This part holds a robot joint's stator and rear rotor bearing. Sizes in mm; z = 0 is its front clamping face.

- Front: enters a recess 90 across and 2 deep.
- Stator 85 x 13 at z 4.5 to 17.5; windings 80.6 across reach 5.5 beyond each end. Air gap to the magnets: 0.6.
- Bearing, outside 42, at z 24 to 31, then a wave washer 41.6 x 35, 2 high.
- Six M4 x 45 screws on a 97 circle, from 30°, heads at z = 34.
- On the face at z = 34: brake, three M3 on 62 (0°, 120°, 240°); posts, four M3 on 94 (from 45°) and three M2.5 on 77 (from 0°).
- Three 2.5 leads pass side by side at 0°, radius 50. The motor plug needs 15 at 180°, radius 41.
- Surrounding bore: 107 up to z = 4, then 110.
- Torque 3.9 N m. 1,500 a year.

The 0.6 mm air gap decides the shape: stator and bearing must share one axis. Both seats, 85.06 and 42.03 mm, open to the front, so they're bored in one chucking together with the 89.97 mm spigot.

It's turned from 6061 bar. The torque is small, and aluminium carries the stator's heat away.

- Two flanges of 106 mm take the tie screws. Between them the body narrows to 92 mm, which saves about 0.11 kg and still clears the screws by 0.5 mm.
- The wall round the stator is 3.5 mm.
- A 1 mm lip with a 35 mm bore backs the wave washer behind the bearing.
- The rear flange is 10 mm thick, for the threads of brake and posts.
- A notch of 10 mm radius at 0° lets the leads drop past the rear flange. A 16 mm window opposite takes the motor plug.

The model, in CadQuery:

```python
"""Large motor housing. Its front clamping face lies at z = 3.5 here, not at z = 0."""

import cadquery as cq

GLUE = 0.06
PLAY = 0.03
SPIGOT = 2
LEAD_NOTCH = 20  # in the motor housing's rear flange
RUN_GAP = 0.5
STUD = 4
BREAK = 0.5
PITCH = {2.5: 0.45, 3: 0.5}

post_circle = 94
ball_seat, ball_high = 42 + PLAY, 7
wave_bore, wave_high = 35, 2
stator, stator_high = 85, 13
winding = 5.5
stator_rim = 2.2
lead_window = 16
motor_spigot = 90 - PLAY
motor_waist = 92
flange, thick = 106, 5
motor_wall = 10
tie_circle, tie_clear = 97, 4.5
brake_circle, brake_screw = 62, 3
encoder_circle, encoder_screw = 77, 2.5
post = 3
motor_socket = 41

# the stack along the axis
wall_top = 1.5
start = wall_top + 0.3
ledge = wall_top + SPIGOT
stator_z = wall_top + 1 + winding
shoulder = stator_z + stator_high
motor_end = shoulder + winding + 1
brake_z = motor_end + motor_wall
floor = motor_end + ball_high + wave_high


def turned(points):
    return cq.Workplane("XZ").polyline(points).close().revolve(360, (0, 0, 0), (0, 1, 0))


def tapped(d, deep):
    """A blind tapped hole, down from the origin; the thread stands at its major diameter."""
    pitch = PITCH[d]
    core = d - pitch
    depth = round(deep + 2 * pitch + 0.5, 1)
    return turned([
        (0, 0), (d / 2, 0), (d / 2, -deep), (core / 2, -deep),
        (core / 2, -depth), (0, -depth - 0.3 * core),
    ]).val()


spigot_r, flange_r, waist_r = motor_spigot / 2, flange / 2, motor_waist / 2
seat_r, wave_r = ball_seat / 2, wave_bore / 2
room_r, stator_r = stator / 2 - stator_rim + 1, (stator + GLUE) / 2

body = turned([
    (spigot_r - 0.3, start), (spigot_r, start + 0.3),
    (spigot_r, ledge),
    (flange_r - 0.3, ledge), (flange_r, ledge + 0.3),
    (flange_r, ledge + thick),
    (waist_r, ledge + thick),
    (waist_r, motor_end),
    (flange_r, motor_end),
    (flange_r, brake_z - BREAK), (flange_r - BREAK, brake_z),
    (wave_r, brake_z),
    (wave_r, floor),
    (seat_r, floor),
    (seat_r, motor_end + BREAK), (seat_r + BREAK, motor_end),
    (room_r, motor_end),
    (room_r, shoulder),
    (stator_r, shoulder),
    (stator_r, start + BREAK), (stator_r + BREAK, start),
])

# the leads drop through here
lead_notch_x = motor_waist / 2 + RUN_GAP + LEAD_NOTCH / 2
body = body.cut(
    cq.Workplane("XY", origin=(lead_notch_x, 0, motor_end)).circle(LEAD_NOTCH / 2).extrude(motor_wall)
)

# through holes for the tie screws and the brake screws
body = (
    body.faces(">Z").workplane(origin=(0, 0, 0))
    .polarArray(tie_circle / 2, 30, 360, 6).hole(tie_clear)
)
body = (
    body.faces(">Z").workplane(origin=(0, 0, 0))
    .polarArray(brake_circle / 2, 240, 360, 3).hole(brake_screw)
)

# blind threads for the posts and the encoder
rear = cq.Workplane("XY", origin=(0, 0, brake_z))
post_hole = tapped(post, STUD + 0.8)
encoder_hole = tapped(encoder_screw, STUD + 0.8)
body = body.cut(
    rear.polarArray(post_circle / 2, 45, 360, 4).eachpoint(lambda loc: post_hole.moved(loc), True)
)
body = body.cut(
    rear.polarArray(encoder_circle / 2, 0, 360, 3).eachpoint(lambda loc: encoder_hole.moved(loc), True)
)

# the motor's plug backs into this window
window_deep = motor_wall + 0.2
window = turned([
    (0, 0), (lead_window / 2, 0), (lead_window / 2, -window_deep),
    (0, -window_deep - 0.3 * lead_window),
]).translate((-motor_socket, 0, brake_z))

result = body.cut(window)
```
